We need the wall that keeps mud from the right track out of the cabinet, and closes the cabinet's underside ahead of that track. Measure x forward from the cabinet's back, y outward from the machine's middle, z from the ground.

- Hull side: outer face at y = 150, up to a 9.5 mm flange that reaches y = 205, top at z = 440.5. The corner under the flange has a 12.5 mm radius.
- Cabinet wall, lowered on afterwards: inner face at y = 315.7 as far as x = 470, narrowing to about 288 at x = 575. Its lower edge runs from (294, 402) to (332, 145), then level to x = 470, and rises to z = 228 at the front.
- Cabinet floor: underside at z = 440.5.
- Track: turns about (140, 226) with a radius of 140 over its lugs.

It meets wet soil and thrown stones. 40 a year.

One strip can be both wall and underside, so I fold it from 3 mm S235 and weld it to the hull side. Two bends, at (332, 145) and (470, 145), follow the cabinet's lower edge; separate plates would put welded seams where mud collects.

The wall leans, and passes the sprocket's centre at 178 mm. That leaves 38 mm outside the track's lugs for mud to fall away.

The outer edge stops at y = 313 and tapers with the cabinet towards the front. The gap of 2 to 3 mm lets the cabinet come down past it. The top ends 1.6 mm below the cabinet floor, so the floor seats on the hull and not on this sheet.

A notch in the top inner corner, out to y = 207, clears the hull's flange and the radius beneath it by about 2 mm. It is 10 mm deep under the flange, follows the radius, and reaches 23 mm only at the hull. A plain notch, 23 mm deep all the way, would leave an opening of 55 x 15 mm between z = 416 and the flange's underside at z = 431, through which the track would throw mud into the cabinet. Laser cutting gives notch and taper in the flat blank.

The model, in OpenSCAD:

```openscad
// Chin wing right. Mud wall and underside of the cabinet, in front of a track. Here y points to the machine's left, so the brief's y is negative.

$fn = 96;

SHEET = 3.04;
PLATE_10 = 9.53;
BEND_RADIUS_SHEET = 3.2;
BEND_RADIUS_PLATE_10 = 12.5;
HULL_Y = 150;
HULL_BOTTOM = 145;
DECK_Z = 450;
FLANGE_Y = 205;
HULL_TOP = DECK_Z - PLATE_10;
CAB_L = 575;
CAB_Y = 318;
CAB_END_Y = 290;
CREASE_FRONT = 470;
ARCH_X = 294;
CHIN_X = 332;
CHIN_Z = 228;

path = [[ARCH_X - 5, HULL_TOP - 2], [CHIN_X, HULL_BOTTOM], [CREASE_FRONT, HULL_BOTTOM], [CAB_L - 4, CHIN_Z - 3]];
edge = CAB_Y - 5;

function unit(v) = v / norm(v);
function xy(p) = [p.x, p.y];
function left_normal(a, b) = unit([a.y - b.y, b.x - a.x]);

// The points of corner b between a and c, as an arc if b has a radius.
function corner(a, b, c) =
    len(b) < 3 ? [b] :
    let (
        r = b[2],
        u = unit(xy(a) - xy(b)),
        v = unit(xy(c) - xy(b)),
        half = acos(u * v) / 2,
        centre = xy(b) + unit(u + v) * r / sin(half),
        start = xy(b) + u * r / tan(half) - centre,
        from = atan2(start.y, start.x),
        turn = (u.y * v.x - u.x * v.y > 0 ? 1 : -1) * (180 - 2 * half),
        steps = ceil($fn * abs(turn) / 360)
    )
    [for (i = [0:steps]) let (t = from + turn * i / steps) centre + r * [cos(t), sin(t)]];

// A face through corners [u, v] or [u, v, radius].
module outline(corners) {
    n = len(corners);
    polygon([for (k = [0:n - 1]) each corner(corners[(k + n - 1) % n], corners[k], corners[(k + 1) % n])]);
}

// The open polyline that runs at that distance to the left of points.
function inset(points, distance) =
    let (last = len(points) - 1)
    [for (k = [0:last])
        let (
            m = left_normal(points[max(k - 1, 0)], points[max(k, 1)]),
            n = left_normal(points[min(k, last - 1)], points[min(k + 1, last)])
        )
        points[k] + (m + n) * distance / (1 + m * n)];

// Gives every point but the two ends a radius.
function bent(points, radius) =
    let (last = len(points) - 1)
    [for (k = [0:last]) k == 0 || k == last ? points[k] : [points[k].x, points[k].y, radius]];

// The section of a sheet with left-hand folds: one face follows points, and the metal lies to its left.
module folded(points, thickness, radius) {
    near = bent(points, radius + thickness);
    far = bent(inset(points, thickness), radius);
    outline(concat(near, [for (k = [len(far) - 1:-1:0]) far[k]]));
}

// Cuts through the sheet between path points a and b; u runs from a to b, v along y.
module cut(a, b) {
    translate([a.x, 0, a.y])
        rotate([0, -atan2(b.y - a.y, b.x - a.x), 0])
            linear_extrude(4 * SHEET, center = true)
                children();
}

mirror([0, 1, 0])
    difference() {
        translate([0, edge, 0])
            rotate([90, 0, 0])
                linear_extrude(edge - HULL_Y)
                    folded(path, SHEET, BEND_RADIUS_SHEET);

        // The notch follows the hull's flange and the radius beneath it, 2 mm off, so that no mud is thrown in under the flange.
        cut(path[0], path[1])
            outline([
                [-1, HULL_Y - 1],
                [23, HULL_Y - 1],
                [23, HULL_Y + 2],
                [10, HULL_Y + 2, BEND_RADIUS_PLATE_10 - 2],
                [10, FLANGE_Y + 2, 3],
                [-1, FLANGE_Y + 2]
            ]);

        cut(path[2], path[3])
            outline([
                [4, edge],
                [norm(path[3] - path[2]) + 1, CAB_END_Y - 4],
                [140, edge + 1],
                [4, edge + 1]
            ]);
    }
```
